- Carries one drive wheel's axle on the side of a robotic mower and closes the box there; 120,000 a year.
- Datum: the box's side, z = 0, and the axle's line; z runs outward.
- Axle: 12 mm, with a 15 mm collar from z 10 to 18 and a 6001 bearing (28 × 8 mm) on each side of it, fitted beforehand. A 12 × 24 × 6 lip seal goes outside them.
- Gearbox: 52 mm, against z = 0 from inside, with a 28 mm spigot reaching z 2; four M4 screws on a 44 mm circle at 45°.
- Box: four 4.2 mm screws at (±20, ±35) mm; a 55 × 2 O-ring seals its opening.
- Wheel: its hub starts at z 36.
- Load: 177 N across the axle at z 54, shocks included; 8 N m reaction from the gearbox.
- Mud, and hosing to IPX6.

The load hangs 32 mm outside the outer bearing, which takes 177 × 48/16 = 531 N; the inner one pulls back with 354 N. I want both in one straight bore, so the bearings enter from the box's side, the outer one stops on a shoulder at z 26, and the gearbox's spigot keeps them in.

PA6 with 30% glass is strong enough and moulds at this volume. Moulding needs a tapered core, which can't hold a bearing fit over 26 mm, so the bore is machined to 28 mm afterwards.

- The barrel's wall is about 3.5 mm. Four sloping ribs carry its bending into a plate of 66 × 84 × 4 mm.
- The seal's pocket opens outward, and the barrel ends at 34.3 mm, 1.7 mm short of the hub.
- A groove 1.5 mm deep squeezes the large O-ring by a quarter.
- The gearbox's screws pass into the box, so each has a recess 0.8 mm deep for a 1 mm O-ring.

CAD program (CadQuery, mm):

```python
"""Axle housing."""

import cadquery as cq

SIDES = (1, -1)  # either side of the axle, in x and in y
SCREW_GLAND = (6.8, 0.8)
PAD_SCREWS = [(u * 20, v * 35) for u in SIDES for v in SIDES]
HOUSING_PLATE, HOUSING_T, HOUSING_L, AXLE_BEARINGS, AXLE_SEAL = (66, 84), 4, 34.3, (2, 18), 28
HOUSING_BORE, HOUSING_SHOULDER = 28, AXLE_BEARINGS[1] + 8


def spun(points):
    """A half section (r, z), revolved about z."""
    return cq.Workplane("XZ").polyline(points).close().revolve(360, (0, 0), (0, 1))


def make_axle_housing():
    shoulder = HOUSING_SHOULDER
    plate = cq.Sketch().rect(*HOUSING_PLATE).vertices().fillet(10)
    housing = cq.Workplane("XY").placeSketch(plate).extrude(HOUSING_T, taper=2)
    housing = housing.union(
        spun([(0, 1), (17.6, 1), (17.3, shoulder + 1), (15.3, shoulder + 3), (15.2, HOUSING_L), (0, HOUSING_L)])
    )

    rib = (
        cq.Workplane("XY", origin=(0, 0, 1))
        .rect(70, 2.8)
        .extrude(29, taper=0.7)
        .intersect(spun([(0, 1), (31, 1), (31, HOUSING_T + 1), (16, shoulder), (0, shoulder)]))
    )
    for turn in (0, 90):
        housing = housing.union(rib.rotate((0, 0, 0), (0, 0, 1), turn))

    # bearing bore, shoulder and seal seat, with a lead-in at either mouth
    bore = spun([
        (0, -0.2),
        (HOUSING_BORE / 2 + 0.7, -0.2),
        (HOUSING_BORE / 2, 0.5),
        (HOUSING_BORE / 2, shoulder),
        (10.5, shoulder),
        (10.5, AXLE_SEAL),
        (12, AXLE_SEAL),
        (12, HOUSING_L - 0.5),
        (12.7, HOUSING_L + 0.2),
        (0, HOUSING_L + 0.2),
    ])
    housing = housing.cut(bore)

    housing = housing.faces("<Z").workplane(origin=(0, 0, 0)).pushPoints(PAD_SCREWS).hole(4.6)
    housing = (
        housing.faces("<Z").workplane(origin=(0, 0, 0))
        .polarArray(22, 45, 360, 4)
        .cboreHole(4.4, *SCREW_GLAND)
    )
    groove = cq.Workplane("XY").circle(29.9).circle(27.1).extrude(1.5)  # groove for an O-ring 55 x 2
    return housing.cut(groove)


result = make_axle_housing()
```
